Between the filters and the fan of a robot vacuum cleaner's dust bin there is a joint that opens whenever the bin is emptied. The fan's inlet is 24 mm across in a flat top face 58 mm across; the filter housing comes down on it with a 24 mm hole of its own, its flat face 4 mm above the fan's. Round that hole the housing has a ridge 0.8 mm wide and 1.2 high on a circle of 31 mm. A surrounding cover leaves a 39 mm hole for the seal. It must hold 2,000 Pa of suction without pushing the fan down or the lid up. Yearly need: 20,000.

The joint parts daily, so I want a seal that closes under a light touch: a ring of soft sponge foam, 4 mm thick, glued to the fan. It just fills the gap, and only the ridge squeezes it, by 1.2 mm or 30%.

At that squeeze the foam presses with about 20 kPa. On the ridge's π × 31 × 0.8 = 78 mm² that is 1.6 N, which neither bends the fan's mount nor lifts the lid.

The bore is 24 mm, flush with the inlet, so no foam stands in the air. The outside is 38 mm, which leaves half a millimetre to the cover all round. The ridge's circle is then the middle of the band, with about 3 mm of foam on each side to take up a lid that closes slightly off centre. The ring is cut from sheet on a steel-rule die.

CAD program (FreeCAD, mm):

```python
"""Fan seal."""

import FreeCAD as App
import Part
from FreeCAD import Vector

FAN_SEAL_T = 4
FAN_SEAL_D = (38, 24)

outer = Part.makeCylinder(FAN_SEAL_D[0] / 2, FAN_SEAL_T)
bore = Part.makeCylinder(FAN_SEAL_D[1] / 2, FAN_SEAL_T)

result = outer.cut(bore)
Part.show(result)
```
